Two lengths of busbar trunking meet end to end. This part closes their joint from below: it stays on one length, and the next is laid into it from above.

Datum: joint centre, at the underside of the housings. Each housing is 167 mm wide and starts at y = 51. Its underside has a middle rib sunk 1.2 (to x = 6.6), panels sunk 3.5 (x = 9.6 to 67.7) and edge bands 13 high with a ledge on top. Each panel has a window 11 x 23 at x = 40, y = 73.5, closed inside the housing by a hood 4.5 deep.

The site cover's four M6 screws arrive from above at x = ±40, y = ±102, tightened to 3 N m. Foam seals press down at y = 48 to 51. An earth bracket at x = -84 is held by two 4 mm rivets, y = ±14, 6.7 up. Rubber discs 10 across, glued inside the flanges, close the six holes that take no rivet: two at x = 84, y = ±14, and four at y = ±33.

With the 59 mm high housing it must pass an opening of 190 x 70. IP54. 10,000 a year.

The part must line up two housings, hold on to one of them and give the cover screws a thread. One pressing in 1 mm DC01 does all three, and 10,000 a year pays for its tools. It is powder-coated with the threads masked, and also the earth bracket's seat round its two rivet holes, since bare metal there earths the tray.

At 170 mm outside it leaves 0.5 mm a side round the housing. Its 240 mm length laps each housing by 120 - 51 = 69 mm. Pads raised 3.5 mm and channels raised 1.2 mm meet the sunk panels and ribs. The pads' slopes start beyond y = 52, so the foam lands on flat floor.

Plain 1 mm sheet would hold one M6 thread. Drawn collars 2.5 mm long hold two and a half, and still end 0.5 mm above the underside.

Lanced keys and bridges, 9 mm wide, enter the windows and limit sliding along the run. Four tabs fold over the bands of one housing only; the other half stays open for the next length to drop in.

CAD program (build123d, mm):

```python
"""Joint tray. z = 0 is its own underside, 1 below the underside of the housings."""

import math
from build123d import *

DRAFT = 0.6
BAND_H = 13
PANEL_DEPTH = 3.5
RIB_DROP = 1.2
COVER_SCREW_X = 40
COVER_SCREW_Y = 102
TRAY_W, TRAY_L, TRAY_H, TRAY_T, TRAY_CORNER = 170, 240, 15, 1, 4
TRAY_HOLES = ((14, 4.1), (33, 3.2))  # y, diameter
TRAY_HOLE_Z = 7.7
PAD_X, PAD_Y, PAD_R = (11, 66.5), 56, 10
DISH_D, DISH_DEPTH = 16, 1.5
DISH_THREAD, DISH_COLLAR_Z = 6, 0.5  # the collars point down
BRIDGE, BRIDGE_Y = (9, 13, 1.5), 77.5
KEY_W, KEY_H, KEY_R, KEY_Y = 9, 4.5, 2, 65
TRAY_TABS, TAB_W, TAB_L, TAB_REACH, TAB_RISE, TAB_RELIEF = (56, 100.5), 7, 5.8, 4, 3.6, 1.5
TRAY_EAR_Y, TRAY_EAR_W, TRAY_EAR_H = 84, 10, 4
TRAY_DECK = TRAY_T + PANEL_DEPTH


def flat(z, up=1):
    return Plane(origin=(0, 0, z), x_dir=(1, 0, 0), z_dir=(0, 0, up))


def across(y):
    """The x-z plane at y; it extrudes toward -y."""
    return Plane.XZ.offset(-y)


def grown(size, by):
    return (size[0] + 2 * by, size[1] + 2 * by)


def lean(height, draft=DRAFT):
    return height * math.tan(math.radians(draft))


def both_sides(x, y=0):
    return [(-x, y), (x, y)]


def corners(x, y):
    return both_sides(x, -y) + both_sides(x, y)


def prisms(size, places, z0, z1, draft=0, r=0, mode=Mode.ADD):
    """A boss or pocket at each place, round or rectangular, that narrows from z0 to z1."""
    up = 1 if z1 > z0 else -1
    with BuildSketch(flat(z0, up)) as plan:
        with Locations(*[(x, up * y) for x, y in places]):
            if not isinstance(size, tuple):
                Circle(size / 2)
            elif r:
                RectangleRounded(*size, r)
            else:
                Rectangle(*size)
    extrude(plan.sketch, abs(z1 - z0), taper=draft, mode=mode)


def rounds(plane, circles, depth, mode=Mode.SUBTRACT, both=False):
    """Holes or pegs (u, v, diameter) on a plane."""
    with BuildSketch(plane) as plan:
        for u, v, d in circles:
            with Locations((u, v)):
                Circle(d / 2)
    extrude(plan.sketch, depth, both=both, mode=mode)


def outline(plane, points):
    """A flat outline; a third number rounds that corner."""
    if sum(a[0] * b[1] - b[0] * a[1] for a, b in zip(points, [*points[1:], points[0]])) < 0:
        points = points[::-1]
    with BuildSketch(plane) as blank:
        Polygon(*[p[:2] for p in points], align=None)
        for p in points:
            if len(p) == 3:
                fillet(blank.vertices().sort_by_distance((p[0], p[1], 0))[0], p[2])
    return blank.sketch


def window(plane, u0, u1, v0, v1):
    return outline(plane, [(u0, v0), (u1, v0), (u1, v1), (u0, v1)])


def folded(plane, points, t, r):
    """The section of a sheet t thick along a middle line, with inside radius r at each bend that has no third number."""
    line = [Vector(*p[:2]) for p in points]
    radii = [(*p, r)[2] for p in points[1:-1]]
    ways = [(b - a).normalized() for a, b in zip(line, line[1:])]
    left = [Vector(-w.Y, w.X) for w in ways]
    with BuildSketch(plane) as section:
        with BuildLine():
            for side in (t / 2, -t / 2):
                at = line[0] + left[0] * side
                for k, corner in enumerate(line[1:-1]):
                    turn = math.atan2(ways[k].cross(ways[k + 1]).Z, ways[k].dot(ways[k + 1]))
                    setback = (radii[k] + t / 2) * math.tan(abs(turn) / 2)
                    start = corner - ways[k] * setback + left[k] * side
                    Line(at, start)
                    at = corner + ways[k + 1] * setback + left[k + 1] * side
                    TangentArc(start, at, tangent=ways[k])
                Line(at, line[-1] + left[-1] * side)
            for end in (0, -1):
                Line(line[end] + left[end] * t / 2, line[end] - left[end] * t / 2)
        make_face()
    face = section.sketch.face()
    return face if face.normal_at().dot(plane.z_dir) > 0 else -face


def mirrored(half):
    return [(-p[0], *p[1:]) for p in reversed(half)] + list(half)


def emboss(d, places, z, h, t):
    """A round form with a flat top d across and walls at 45 degrees, raised h from the sheet's face at z."""
    foot = d + 2 * abs(h)
    back = z - math.copysign(t, h)
    prisms(foot, places, z, z + h, 45)
    prisms(foot, places, back, back + h, 45, mode=Mode.SUBTRACT)


def creases(builder, inside=True):
    """The sharp inside or outside edges of what is built so far."""
    meeting = {}
    for face in builder.faces():
        for edge in face.edges():
            meeting.setdefault(edge, []).append(face.normal_at(edge @ 0.5))
    return ShapeList(edge for edge, normals in meeting.items() if normals[0].cross(normals[-1]).dot(edge % 0.5) * (-1 if inside else 1) > 0.3)


def tray_pads(z, inset, mode=Mode.ADD):
    """Four pads and two shallow channels, raised from z, follow the underside of the housing."""
    end, length = TRAY_L / 2, TRAY_L - 2 * PAD_Y
    prisms(grown((PAD_X[1] - PAD_X[0], length), PANEL_DEPTH - inset), corners(sum(PAD_X) / 2, end), z, z + PANEL_DEPTH, 45, PAD_R + PANEL_DEPTH - inset, mode)
    prisms(grown((sum(PAD_X), length - 2 * PAD_R - 2 * PANEL_DEPTH), RIB_DROP - inset), [(0, -end), (0, end)], z, z + RIB_DROP, 45, mode=mode)


def tray_bridge(y, top):
    a, b, h = y - BRIDGE[1] / 2, y + BRIDGE[1] / 2, BRIDGE[2]
    return [(a, top - h), (a + h, top), (b - h, top), (b, top - h)]


def tray_pressing(height):
    """The tray before its flanges are trimmed and pierced."""
    t, x, deck = TRAY_T, (TRAY_W - TRAY_T) / 2, TRAY_DECK
    screws = corners(COVER_SCREW_X, COVER_SCREW_Y)
    with BuildPart() as tray:
        extrude(folded(Plane.XZ, mirrored([(x, t / 2), (x, height)]), t, t), TRAY_L / 2, both=True)
        tray_pads(t, 0)
        tray_pads(0, lean(t, 22.5), Mode.SUBTRACT)
        prisms((TRAY_W, TRAY_L), [(0, -TRAY_L), (0, TRAY_L)], 0, height, mode=Mode.SUBTRACT)
        for inside, r in ((False, 2 * t), (True, t)):
            fillet([edge for edge in creases(tray, inside) if abs(edge.center().Y) < TRAY_L / 2 - t and edge.center().Z < deck + t], r)
        # Dished holes with tapped collars for the screws of the upper cover; their two and a half threads take 3 N m.
        emboss(DISH_D - 2 * DISH_DEPTH, screws, deck - t, -DISH_DEPTH, t)
        prisms(DISH_THREAD + t, screws, deck - DISH_DEPTH, DISH_COLLAR_Z)
        prisms(DISH_THREAD, screws, 0, deck, mode=Mode.SUBTRACT)
        # Bridges and lanced keys enter the windows of both housings.
        prisms(BRIDGE[:2], corners(COVER_SCREW_X, BRIDGE_Y), 0, deck, mode=Mode.SUBTRACT)
        prisms((KEY_W, KEY_H + t), corners(COVER_SCREW_X, KEY_Y - KEY_H / 2), 0, deck, mode=Mode.SUBTRACT)
        for u, v in corners(COVER_SCREW_X, 1):
            arch = tray_bridge(v * BRIDGE_Y, deck + BRIDGE[2])
            extrude(outline(Plane.YZ.offset(u), arch + [(y, z - t) for y, z in reversed(arch)]), BRIDGE[0] / 2 - 0.05, both=True)
            key = [(u - KEY_W / 2, deck), (u - KEY_W / 2, deck - t), (u + KEY_W / 2, deck - t), (u + KEY_W / 2, deck), (u, deck + KEY_H + t, KEY_R)]
            extrude(outline(across(v * KEY_Y), key), t / 2, both=True)
    return tray.part


closed = True

t, x, ledge = TRAY_T, (TRAY_W - TRAY_T) / 2, TRAY_T + BAND_H
pressing = tray_pressing(TRAY_H)
with BuildPart() as tray:
    add(pressing)
    chamfer(tray.edges().filter_by(Axis.X).group_by(Axis.Z)[-1], TRAY_CORNER)
    fillet(tray.edges().filter_by(Axis.X).filter_by_position(Axis.Z, TRAY_H - TRAY_CORNER - t, TRAY_H + t), TRAY_CORNER)
    # Tabs are folded over the housing's lower bands.
    for y in TRAY_TABS:
        extrude(window(Plane.YZ, y - TAB_W / 2 - TAB_RELIEF, y + TAB_W / 2 + TAB_RELIEF, ledge - t / 2, TRAY_H), TRAY_W, both=True, mode=Mode.SUBTRACT)
        for s in (-1, 1):
            tab = [(s * x, ledge + TAB_RISE), (s * (x - TAB_REACH), ledge + 0.26 * t)] if closed else [(s * x, ledge + TAB_L)]
            extrude(folded(across(y), [(s * x, ledge - t), *tab], t, t), TAB_W / 2, both=True)
    prisms((t, TRAY_EAR_W), both_sides(x, TRAY_EAR_Y), TRAY_H, TRAY_H + TRAY_EAR_H)
    rounds(Plane.YZ, [(s * y, TRAY_HOLE_Z, d) for y, d in TRAY_HOLES for s in (-1, 1)], TRAY_W, both=True)

result = tray.part
```
